Our show robot wears headgear, and it has to look like clothing. It also hides a neck, a wooden disc and four screws that are reached during service, so it must come off by hand.

All sizes are from the robot's vertical axis and from the top of its body. The headgear rests on a wooden ring, 168 mm outside and 150 mm inside, whose top is 82 mm up, and is held there by hook-and-loop dots. Through the ring stands an infrared lantern, square, 137 mm across its corners. Its window panes begin 88.6 mm up and must see out level all round. Behind, an emergency button stands 126 mm from the axis and reaches 22 mm up; it must stay free.

A 69 mm badge is pinned on the front. Expect handling by visitors in dry halls. Two a year.

Felt is what hats are made of, and it keeps its shape without a frame. Steamed and pulled over a block, 2 mm felt becomes one seamless piece. The block is a simple turned form, cheap enough for two caps a year.

The body is a cone, 19° from upright, with a broad side for the badge. Its brim is 238 mm across and hangs 8 mm above the body. That leaves about 8 mm to the emergency button.

At the top the cone turns in over an 8 mm shoulder and rests on the ring. The curve begins 86 mm from the axis, outside the ring's edge at 84 mm, so the felt lies flat there.

The 150 mm opening passes over the lantern's 137 mm corners. Round it stands a lip, 5 mm high, which stiffens the edge. With the felt right on the ring it ends 87 mm up, 1.6 mm below the panes. But closed hook-and-loop dots are about 2.5 mm thick: laid on top of the ring, they would lift the lip to 89.5 mm, 0.9 mm above the foot of the panes. So the ring must change: the dots have to be let into its top by their closed thickness.

CAD program (CadQuery, mm):

```python
"""Cap. z = 0 is the brim, 8 mm above the top of the body; BOX_TOP and CAP_Z are heights above the floor."""

from math import cos, radians, tan
import cadquery as cq

BOX_TOP = 430
RISER_H = 64
DISC_T = 9
DISC_TOP = BOX_TOP + RISER_H + DISC_T
RING_H = 9  # the cap's lip stays below the windows
CAP_Z, CAP_T, CAP_BRIM_R, CAP_SLOPE, CAP_SHOULDER, CAP_OPENING = 438, 2, 117, 19, 8, 150  # its inside
CAP_H, CAP_LIP, CAP_ROLL = DISC_TOP + RING_H - CAP_Z, 5, 4


def outline(corners):
    """A polygon; a corner with a third number is rounded to that radius."""
    points = [c[:2] for c in corners]
    sketch = cq.Sketch().polygon(points + points[:1])
    for x, y, radius in (c for c in corners if len(c) == 3):
        sketch = sketch.reset().vertices(cq.selectors.NearestToPointSelector((x, y, 0))).fillet(radius)
    return sketch.reset()


def hat_block(felt=0, waste=0):
    """The solid under the cap, or with the felt on it: a cone with a rolled shoulder and a lip round the opening."""
    slope, shoulder, neck, top = radians(CAP_SLOPE), CAP_H + felt, CAP_OPENING / 2 + felt, CAP_H + CAP_LIP + waste
    cone = lambda z: CAP_BRIM_R + felt / cos(slope) - z * tan(slope)
    profile = outline([(0, -waste), (cone(-waste), -waste), (cone(shoulder), shoulder, CAP_SHOULDER + felt), (neck, shoulder, CAP_ROLL - felt), (neck, top), (0, top)])
    return cq.Workplane("XZ").placeSketch(profile).revolve(360, (0, 0, 0), (0, 1, 0))


result = hat_block(CAP_T).cut(hat_block(waste=1))
```
